- Cover over the bit store of a pocket wrench; it swings 90 degrees in its own plane, anticlockwise seen from the front.
- Datum: pivot axis, and the cover's back plane (mm).
- Body around it: upright ledge 10 to the right, head's underside 70.5 above, open edges 4.5 to the left and 4.5 below. The body's front is 5.8 forward of the back plane.
- Pivot screw: M3.5 x 0.35, reaching 3.4 in from the back; its 4.95 shoulder seats on the back plane. An 8.5 washer lies around it.
- Stop pin: 3 diameter, 6.3 above the pivot, standing 1.8 past the back plane, the last 0.2 of it chamfered.
- Catch: a 6 x 3 magnet in the body, 2.55 right and 61.5 up, needs a partner. A ball 5.5 further up carries the free end.
- Thumb push: 70 N at the far end, against the stop.
- Pocket, sweat, rain. 1,500 a year.

Most of the shape follows from swinging past two walls. The panel is 14.1 x 74.5 mm, which leaves 0.4 mm to the ledge and 0.5 mm to the head. A sharp lower right corner would sweep a radius of 10.6 mm and hit the ledge at 10 mm. Rounded to 2.5 mm it reaches 9.9 mm, and the same radius clears the top corner.

It is titanium grade 2, milled from plate on both sides and tumbled. The thickness of 5.8 mm brings it flush with the body's front. The pivot's blind hole is 4.5 mm deep and leaves 0.8 mm under the front pocket.

A curved track in the back, 3.1 mm wide and 2.1 mm deep, runs over the stop pin and ends at 90 degrees. The thumb's 70 N becomes 70 x 70 / 6.3 = 778 N there, about 160 MPa. The magnet's seat is 3.2 mm deep, with room for glue. Pockets and slanted ribs on the front give the thumb edges to push.

CAD program (FreeCAD, mm):

```python
"""Panel, lying on its back: the pivot axis is at x -19.5, y 4.5, and the back plane at z 6.2."""

import math

import FreeCAD as App
import Part
from FreeCAD import Vector

THICK = 12
BEVEL, RIM, POCKET_DEPTH, POCKET_R = 1.2, 0.25, 0.5, 1.1
LEFT_X = -24
PANEL_X, PANEL_Y, PANEL_R, PANEL_MARGIN = -9.9, 74.5, 2.5, 3
RIB_YS, RIB_RISE = (14.3, 46.2), 3.2
SHELF_Z, WASHER_T = 6, 0.2
PANEL_Z = SHELF_Z + WASHER_T
PANEL_MID = (LEFT_X + PANEL_X) / 2
PIVOT = (-19.5, 4.5)
PIVOT_THREAD = 3.5
PIVOT_PITCH = 0.35
PIVOT_TAP = 3.95
PIVOT_DRILL = 4.5
SWING = 90
TRACK_R, TRACK_W, TRACK_DEPTH, TRACK_SPARE = 6.3, 3.1, 2.1, 3
CATCH_MAGNET = (6, 3)
GLUE_GAP = 0.1
CATCH = (PANEL_MID, 66)
CATCH_SEAT = 3.2


def panel_pockets():
    """One long field, parted by two ribs at 45 degrees."""
    x0, x1 = LEFT_X + PANEL_MARGIN, PANEL_X - PANEL_MARGIN
    half, top = (x1 - x0) / 2, PANEL_Y - PANEL_MARGIN
    lower = [(PANEL_MARGIN, 0), *[(y + RIB_RISE / 2, half) for y in RIB_YS]]
    upper = [*[(y - RIB_RISE / 2, half) for y in RIB_YS], (top, 0)]
    return [[(x0, y0 + a), (x1, y0 - a), (x1, y1 - b), (x0, y1 + b)] for (y0, a), (y1, b) in zip(lower, upper)]


def round_corners(prism, radius):
    """Fillet the upright edges of a prism."""
    return prism.makeFillet(radius, [e for e in prism.Edges if e.BoundBox.ZLength > 0.1])


def sink(part, z, *outlines):
    """Shallow pockets with chamfered rims in the face at height z."""
    for corners in outlines:
        points = [Vector(x, y, z - POCKET_DEPTH) for x, y in corners]
        outline = Part.makePolygon(points + points[:1])
        pocket = Part.Face(outline).extrude(Vector(0, 0, 2 * POCKET_DEPTH))
        part = part.cut(round_corners(pocket, POCKET_R))
    field = App.BoundBox(
        LEFT_X + PANEL_MARGIN - RIM, PANEL_MARGIN - RIM, z - 0.01,
        PANEL_X - PANEL_MARGIN + RIM, PANEL_Y - PANEL_MARGIN + RIM, z + 0.01,
    )
    return part.makeChamfer(RIM, [e for e in part.Edges if field.isInside(e.CenterOfMass)])


def track_point(angle, out=0, along=0):
    """A point by the track's centre line, moved outward and along the swing."""
    a = math.radians(angle)
    r = TRACK_R + out
    return Vector(
        PIVOT[0] + r * math.cos(a) - along * math.sin(a),
        PIVOT[1] + r * math.sin(a) + along * math.cos(a),
        PANEL_Z,
    )


def bore(centre, diameter, depth):
    """A round hole's volume, going up from the back plane."""
    return Part.makeCylinder(diameter / 2, depth, Vector(*centre, PANEL_Z))


panel = Part.makeBox(PANEL_X - LEFT_X, PANEL_Y, THICK - PANEL_Z, Vector(LEFT_X, 0, PANEL_Z))
panel = round_corners(panel, PANEL_R)
panel = panel.makeChamfer(BEVEL, [e for e in panel.Edges if e.BoundBox.ZMin > THICK - 0.01])
panel = sink(panel, THICK, *panel_pockets())

start, end = 90 - SWING, 90 + TRACK_SPARE
middle, half_w = (start + end) / 2, TRACK_W / 2
track_arcs = [
    Part.Arc(track_point(start, half_w), track_point(middle, half_w), track_point(end, half_w)),
    Part.Arc(track_point(end, half_w), track_point(end, along=half_w), track_point(end, -half_w)),
    Part.Arc(track_point(end, -half_w), track_point(middle, -half_w), track_point(start, -half_w)),
    Part.Arc(track_point(start, -half_w), track_point(start, along=-half_w), track_point(start, half_w)),
]
track = Part.Face(Part.Wire([arc.toShape() for arc in track_arcs])).extrude(Vector(0, 0, TRACK_DEPTH))

pivot_drill = bore(PIVOT, PIVOT_THREAD - PIVOT_PITCH, PIVOT_DRILL)
pivot_tap = bore(PIVOT, PIVOT_THREAD, PIVOT_TAP)
catch = bore(CATCH, CATCH_MAGNET[0] + GLUE_GAP, CATCH_SEAT)

result = panel.cut(track).cut(pivot_drill).cut(pivot_tap).cut(catch)
Part.show(result)
```
